In the slewing drive of a robot arm, this gear wheel takes the motor pinion's torque to the hollow input shaft of a reducer. Heights are from that shaft's end face, upward. The shaft ends in a Ø140 flange with six M6 threads on a 120 mm circle. The pinion has 25 teeth of module 2 and 20° pressure angle, stands 135 mm off the axis, and its teeth reach from −5 to 23 mm. A ball bearing, 85 × 110 × 13, steadies the wheel from 29 mm up, where the chamber's ceiling lies; the chamber's wall is 118 mm from the axis. A fixed Ø72 cable tube passes through the middle. Torque peaks at 175 N m and speed at 580 rpm, in grease, and the drive's backlash shows at the tool. The yearly need is 300.

The centre distance and the pinion fix 110 teeth. Their face is 24 mm wide, from −3 to 21 mm, so the pinion overlaps it by 2 mm at each side.

At peak the teeth carry 175 / 0.11 = 1.6 kN, which gives a flank pressure of about 650 MPa with load factors. 42CrMo4 bought at 30 HRC endures about 760, so no hardening follows that could distort the wheel. The blank is turned, pilot and bearing seat are ground, and the teeth are hobbed last, from the pilot. Each tooth is only 0.04 mm thin for backlash.

A recess 3 mm deep centres the wheel on the shaft's flange, and six M6 screws pass through the web. Their heads end 2 mm under the chamber's ceiling. A Ø92 collar rises from the web to carry the bearing on a Ø85 seat, and the 76 mm bore clears the cable tube by 2 mm.

CAD program (CadQuery, mm):

```python
"""J1 wheel. Its z is the height above the robot's floor; the shaft's end face, from which the brief's heights count, lies at z = 304."""

import math
import cadquery as cq

CLEAR = {3: 3.4, 4: 4.5, 5: 5.5, 6: 6.6, 8: 9, 10: 11, 12: 13.5}


def polar(r, angle):
    return (r * math.cos(math.radians(angle)), r * math.sin(math.radians(angle)))


CHAMBER_Z = 333
J1_BEARING = (85, 110, 13)

MODULE, TEETH = 2, 110
Z0, Z1 = 301, 325
BACKLASH = 0.04  # off each tooth's thickness
TIP_D = MODULE * (TEETH + 2)


def toothed(z0, z1):
    """A prism with involute teeth of 20 degrees, with a tooth on +x."""
    pitch_r, angle = MODULE * TEETH / 2, math.radians(20)
    base, root, tip = pitch_r * math.cos(angle), pitch_r - 1.25 * MODULE, TIP_D / 2 + 0.3

    def involute(r):
        return math.tan(math.acos(base / r)) - math.acos(base / r)

    def half(r):
        return math.degrees(math.pi / 2 / TEETH - BACKLASH / 2 / pitch_r + involute(pitch_r) - involute(r))

    radii = [root + (tip - root) * t for t in (0, 0.15, 0.4, 0.7, 1)]
    outline = cq.Workplane("XY", origin=(0, 0, z0))
    for k in range(TEETH):
        at = 360 * k / TEETH
        up = [polar(r, at - half(r)) for r in radii]
        down = [polar(r, at + half(r)) for r in reversed(radii)]
        outline = outline.lineTo(*up[0]) if k else outline.moveTo(*up[0])
        outline = outline.spline(up[1:], includeCurrent=True).lineTo(*down[0]).spline(down[1:], includeCurrent=True)
    return outline.close().extrude(z1 - z0)


J1_INPUT_D, J1_INPUT_Z = 140, 304
BOLT_M, BOLT_CIRCLE, BOLT_COUNT, BOLT_FIRST = 6, 120, 6, 30
TOP_Z = CHAMBER_Z + 12.5

# (diameter, height) corners, up the outside and down the inside
J1_WHEEL_PROFILE = [
    (TIP_D, Z0),
    (TIP_D, Z1),
    (92, Z1),
    (92, CHAMBER_Z),
    (J1_BEARING[0] + 0.01, CHAMBER_Z),
    (J1_BEARING[0] + 0.01, CHAMBER_Z + 11.5),
    (J1_BEARING[0] - 2, TOP_Z),
    (76, TOP_Z),
    (76, J1_INPUT_Z),
    (J1_INPUT_D, J1_INPUT_Z),
    (J1_INPUT_D, Z0 + 0.5),
    (J1_INPUT_D + 1, Z0),
]

wheel = (
    cq.Workplane("XZ")
    .polyline([(d / 2, z) for d, z in J1_WHEEL_PROFILE])
    .close()
    .revolve(360, (0, 0, 0), (0, 1, 0))
    .intersect(toothed(Z0 - 1, TOP_Z + 1))
)

# wheel screws
result = (
    wheel.copyWorkplane(cq.Workplane("XY", origin=(0, 0, Z1)))
    .polarArray(BOLT_CIRCLE / 2, BOLT_FIRST, 360, BOLT_COUNT)
    .hole(CLEAR[BOLT_M])
)
```
